At the end of a machine's frame, an operator on a walkway sets the air supply, so three air units need a common mount on the outer face of an end beam, which is 80 mm high and 300 mm long. The units are a service unit 118 mm wide, with a bowl reaching 104 mm below its middle and two M5 screws 50 mm apart, 38 mm above it; a valve 35 mm wide and 156 mm high with two M5 screws 44 mm apart, 13 mm right of its middle; and a regulator 30 × 60 mm with two M5 screws 46 mm apart. Together they weigh 1.3 kg, a hand may push on a knob with 100 N, and two 5 mm leads must pass to a box behind the beam; 40 a year.

All three units fit side by side on 280 × 210 mm, the service unit at the left, then the valve, then the regulator, in the order that the air takes. I laser-cut the panel from 5 mm S235 and weld it on the beam. It overlaps the beam by 70 mm and stands 140 mm above it.

A push of 100 N on the highest knob, 136 mm above the beam, bends it with 13.6 N m, or 12 MPa. The thickness is set more by the threads: 5 mm gives M5 six turns, so no nuts are needed.

I place the units so that all six threads lie above the beam, the lowest by 8 mm. They can then be tapped right through, and longer screws may stick out behind. A 30 mm hole near the top takes a rubber grommet for the two leads. The corners are rounded to 10 mm, as people pass on the walkway.

The part in CadQuery (millimetres):

```python
"""Air panel."""

import cadquery as cq

PANEL_W = 280
PANEL_H = 210
PANEL_T = 5
AIR_UNIT_AT, VALVE_AT, REGULATOR_AT, GROMMET_AT, GROMMET_HOLE = (-55, 45), (65, -5), (120, 62), (25, 80), 30  # from the panel's middle
AIR_UNIT_SCREWS, VALVE_SCREWS, REGULATOR_SCREWS = [(-25, 38), (25, 38)], [(13, -22), (13, 22)], [(0, -23), (0, 23)]
SCREW_D = 5

screws_at = [(u + x, v + y)
             for (u, v), screws in ((AIR_UNIT_AT, AIR_UNIT_SCREWS), (VALVE_AT, VALVE_SCREWS), (REGULATOR_AT, REGULATOR_SCREWS)) for x, y in screws]

result = (
    cq.Workplane("XY")
    .rect(PANEL_W, PANEL_H)
    .extrude(PANEL_T)
    .edges("|Z")
    .fillet(10)
    .faces(">Z")
    .workplane(origin=(0, 0, PANEL_T))
    .pushPoints([GROMMET_AT])
    .hole(GROMMET_HOLE)
    .faces(">Z")
    .workplane(origin=(0, 0, PANEL_T))
    .pushPoints(screws_at)
    .hole(SCREW_D)
)
```
